The cleaner's leaning barrel needs an outer cover that also steadies the bracket of a weight in front.

Stations run up the barrel's axis; x points forward. The body has a sloping shoulder, at station 43 near the barrel. It ends at radius 33 to 34, and the body's wall runs down from there, hardly wider by station 35. The barrel is 61 mm across from station 156 to 181 and slimmer below, with a key at the back, 4 mm wide, reaching to radius 32 between stations 100 and 164. The bracket is a 4 mm web on the centre plane, ending in a cross-head 8.4 mm wide, from x = 35.6 to 37.5 and stations 105 to 127. It comes down from above.

Over the top lies a frame with a bead 3.5 mm thick, its centre line through (x, station) = (-34, 155.5), (-8, 169), (25, 176) and (38, 176.5).

A knock of 60 N sideways may hit the weight, 88 mm ahead of the axis. Outdoor use, under water; 30,000 a year.

Sun and a visible surface point to ASA, injection moulded with a wall of about 2 mm. Solid cheeks would be up to 4.2 mm thick, so they would sink in view and take over four times as long to cool. The inside is therefore hollowed behind them to leave 2 mm, open at the foot. The hollows in the wings widen toward the foot as well, which keeps the wings' back walls under 3 mm; with an even slope they would pass 3.5 mm there. The outside, cheeks included, keeps its taper down to station 35. If it turned in below station 43, the lower edge at the back would thin to 0.4 mm; this way it has 1.9 mm. The cover narrows from 74 mm across at the foot to about 66 mm at the top, so it can be pulled from the mould along its axis. The cheeks, wings and small fins narrow upward too.

A T-slot on the front takes the bracket's cross-head from above. It has 0.25 mm of clearance a side at the head's lower end, and holds the bracket against moving outward or sideways. Rails thicken the wall round it.

Inside, four ribs at the back stand on the body's shoulder, and a keyway stops the cover from turning. Cut into the bore alone, it would not surely do so: the key would catch by less than 0.5 mm, and only above station 140, while the cover has about as much play on the barrel. So two more ribs stand one along each side of the keyway, from station 106 to the upper edge, reaching in to radius 30.75 at the top and 31.25 at their lower end. They are 2 mm thick at the top and 1 mm at the lower end, so that both their flanks let go of the mould's core. They reach past the key's crest by 0.75 to 1.25 mm over 48 mm. The keyway widens downward for the mould, from 0.3 to 0.8 mm of clearance a side, so the key bears first at the top. The knock puts at most 60 x 88 / 31.4 = 168 N on it; if only the top 10 mm carry that, 1.2 mm deep, it makes 14 MPa, about a third of what ASA yields at. If the cover's play takes 0.5 mm of that depth, it makes 24 MPa, still under two thirds. At the top the bore closes to about 0.5 mm from the barrel. The upper edge follows the frame's bead with 0.1 mm to spare, so the frame shuts the cover in and it needs no fastening of its own.

Raised cheeks, two hollow wings, two small fins and a shelf along the lower edge complete the outside.

CAD program (build123d, mm):

```python
"""Shroud."""

import math
from build123d import *

draft = 0.6
seat = 43
body_r = 30.5
key_w, key_r, key_span = 4, 32, (100, 164)
shroud_foot, shroud_r, shroud_wall = 35, (37, 32.8), 2
shroud_top = 176
shroud_ribs = (125, 150, 210, 235)
key_ribs = [(106, 31.25), (170, 30.6)]  # station and inner radius of the ribs beside the keyway; the upper edge cuts them off
cheek_line, cheek_gap, cheek_end = [(39.3, seat), (38.4, 70), (36.5, 110), (32.9, 158)], 20, -12
wing_rows = [(shroud_foot - 4, -21, -4, 7, 53.5), (75, -16, -6.5, 4.5, 46), (118, -11, -4.5, 2.8, 39.5), (162, -5, -2, 1.5, 32.5)]  # station, x of the back root, ridge and front root, y of the ridge
wing_hollow = [(shroud_foot - 4, -4.1, 49, 0.62), (75, -6.3, 41.8, 0.5), (118, -4.5, 35.3, 0.5), (136, -3.4, 32.4, 0.5)]  # station, x and y of its ridge, slope of its back
shelf_start, shelf_angle, shelf_t = (-1, shroud_foot), 55, 2.2
shelf_edge = [(-1.5, 51.5), (7, 50.5), (17, 45), (28, 39), (36, 29.5), (40, 16), (41, 0)]
strake_angle, strake_edge = 60, [(46, 62), (45, 96), (32.8, 160)]
sweep_line = [(-55, 136), (-44, 147), (-34, 155.5), (-20, 164), (-8, 169), (9, 173.5), (25, 176), (38, 176.5), (52, 173), (67, 163.5), (87, 142.5), (103.3, 117.5)]
sweep_t, web_t = 3.5, 4
tee_x, tee_span, tee_w = (35.6, 37.5), (105, 127), 8.4  # the head on the web that slides into the shroud


def inset_points(points, inset):
    """The corners of a closed line, moved inward."""
    ring = [Vector(*p) for p in points]
    turn = math.copysign(1, sum(a.cross(b).Z for a, b in zip(ring, ring[1:] + ring[:1])))
    moved = []
    for before, here, after in zip(ring[-1:] + ring, ring, ring[1:] + ring[:1]):
        m, n = (Vector(0, 0, turn).cross(way.normalized()) for way in (here - before, after - here))
        moved.append(here + (m + n) * (inset / (1 + m.dot(n))))
    return moved


def outline(*runs, inset=0, on=Plane.XZ):
    """A face bounded by corners (tuples) and smooth runs (lists); one run alone closes on itself."""
    runs = [run if isinstance(run, list) else [run] for run in runs]
    points = list(dict.fromkeys(p for run in runs for p in run))
    place = dict(zip(points, inset_points(points, inset)))
    edges = [Edge.make_spline([place[p] for p in run], periodic=len(runs) == 1) for run in runs if len(run) > 1]
    if len(runs) > 1:
        edges += [Edge.make_line(place[a[-1]], place[b[0]]) for a, b in zip(runs, runs[1:] + runs[:1]) if a[-1] != b[0]]
    return on * Face(Wire(edges))


def beside(line, by):
    """An open line moved to its left."""
    moved = []
    for k, (x, y) in enumerate(line):
        (x0, y0), (x1, y1) = line[max(k - 1, 0)], line[min(k + 1, len(line) - 1)]
        length = math.hypot(x1 - x0, y1 - y0)
        moved.append((x - by * (y1 - y0) / length, y + by * (x1 - x0) / length))
    return moved


def both_sides(half):
    return half + [(x, -y) for x, y in reversed(half) if y]


def taper(depth):
    return depth * math.tan(math.radians(draft))


def shroud_radius(station):
    return shroud_r[0] + (shroud_r[1] - shroud_r[0]) * (station - seat) / (shroud_top - seat)


def shelf_station(x):
    return shelf_start[1] + (x - shelf_start[0]) * math.tan(math.radians(shelf_angle))


def rib_sections(*rows, turn=0):
    """Sections of a radial rib or slot, from rows of height, inner and outer radius, and half thickness."""
    return [outline((r0, -t), (r1, -t), (r1, t), (r0, t), on=Plane.XY.offset(z)).rotate(Axis.Z, turn) for z, r0, r1, t in rows]


def keyway_sections(start, room):
    end = key_span[1] + 1
    return rib_sections(*[(s, 28, key_r + more, key_w / 2 + more) for s, more in ((start, room + taper(end - start)), (end, room))], turn=180)


def cheek_block(wall=0):
    """Sections of the block that bounds a cheek, or the hollow that lies a wall inside it."""
    return [outline((-50, y + wall), (x - wall, y + wall), (x - wall, 50), (-50, 50), on=Plane.XY.offset(s)) for s, x, y in ((seat - 10, cheek_end, cheek_gap / 2), (170, cheek_end - 2, cheek_gap / 2 + 3))]


def wing_section(station, back, ridge, front, y):
    """A wing's wedge, which reaches into the tube."""
    return outline((back, 28), [(ridge - 1.6, y - 1.4), (ridge, y), (ridge + 1.4, y - 1.4)], (front, 28), on=Plane.XY.offset(station))


def wing_room(more=0):
    """Sections of the hollow in a wing."""
    return [outline((x - 0.7 - slope * (y - 28), 28), (x - 0.7, y), (x + 0.7, y), (x + 0.7 + 0.38 * (y - 28), 28), inset=-more, on=Plane.XY.offset(s + more)) for s, x, y, slope in wing_hollow]


def under_shelf(lift=0):
    return outline((-70, 0), (70, 0), (70, shelf_station(70) + lift), (shelf_start[0], shroud_foot + lift), (-70, shroud_foot + lift))


def over_sweep(drop):
    line = beside(sweep_line[:9], -drop)
    return outline(line, (line[-1][0], 220), (line[0][0], 220))


bore = [(shroud_radius(s) - shroud_wall + thinner, s) for s, thinner in ((shroud_foot - 5, 0.1), (60, 0.15), (85, 0.1), (120, 0.15), (shroud_top + 2, 0.1))]
shelf_rise = shelf_t / math.cos(math.radians(shelf_angle))
with BuildPart() as flank:
    # Raised cheek
    revolve(outline((33, shroud_foot), (39.5, shroud_foot), cheek_line, (31, cheek_line[-1][1])), Axis.Z)
    loft(cheek_block(), mode=Mode.INTERSECT)
    # Delta wing and strake
    loft([wing_section(*row) for row in wing_rows])
    with BuildPart():
        extrude(outline((30, strake_edge[0][1]), *strake_edge, (30, strake_edge[-1][1])).rotate(Axis.Z, strake_angle), 2, both=True)
        loft(rib_sections((60, 25, 50, 1.75), (162, 25, 50, 0.8), turn=strake_angle), mode=Mode.INTERSECT)
# A T-slot on the front holds the weight's bracket outward and sideways
with BuildPart() as rails:
    low, high = shelf_station(30), tee_span[1] + 1
    loft(rib_sections(*[(s, 30, tee_x[1] + 2.3 + taper(high - s), tee_w / 2 + 2.5 + taper(high - s)) for s in (low, high)]))
    slot = [(28, tee_w / 2), (tee_x[1], tee_w / 2), (tee_x[1], web_t / 2), (45, web_t / 2)]
    loft([outline(*both_sides(slot), inset=-0.25 - taper(s - tee_span[0]), on=Plane.XY.offset(s)) for s in (low - 1, high + 1)], mode=Mode.SUBTRACT)
# The hollow behind a cheek leaves an even wall, and is open at the foot
with BuildPart() as hollow:
    revolve(outline((30, shroud_foot - 1), (37.5, shroud_foot - 1), *[(r - shroud_wall, s) for r, s in cheek_line], (30, cheek_line[-1][1])), Axis.Z)
    loft(cheek_block(shroud_wall), mode=Mode.INTERSECT)
with BuildPart() as shroud:
    revolve(outline((0, shroud_foot), (shroud_radius(shroud_foot), shroud_foot), (shroud_radius(180), 180), (0, 180)), Axis.Z)
    add(flank.part)
    add(flank.part.mirror(Plane.XZ))
    add(rails.part)
    # Shelf along the lower edge
    with BuildPart():
        extrude(outline(both_sides(shelf_edge), (shelf_edge[0][0] - 3, -50), (shelf_edge[0][0] - 3, 50), on=Plane.XY.offset(30)), 80, dir=(0, 0, 1))
        extrude(under_shelf(shelf_rise), 70, both=True, mode=Mode.INTERSECT)
    extrude(under_shelf(), 70, both=True, mode=Mode.SUBTRACT)
    extrude(over_sweep(sweep_t / 2 + 0.1), 70, both=True, mode=Mode.SUBTRACT)
    # The room inside, less the ribs that stand on the body's shoulder
    with BuildPart(mode=Mode.SUBTRACT):
        revolve(outline((0, bore[0][1]), *bore, (0, bore[-1][1])), Axis.Z)
        loft(wing_room(), ruled=True)
        loft([section.mirror(Plane.XZ) for section in wing_room()], ruled=True)
        add(hollow.part)
        add(hollow.part.mirror(Plane.XZ))
        for angle in shroud_ribs:
            loft(rib_sections((seat + 0.3, body_r + 1.5, 38, 0.5), (shroud_top + 1, body_r + 0.25, 38, 1.75), turn=angle), mode=Mode.SUBTRACT)
        # The keyway parts a block into two ribs, which reach in past the key's crest
        loft(rib_sections(*[(s, r, 38, key_w / 2 + 1.8 + taper(s - key_ribs[0][0])) for s, r in key_ribs], turn=180), mode=Mode.SUBTRACT)
        loft(keyway_sections(key_span[0], 0.2))

result = shroud.part
```
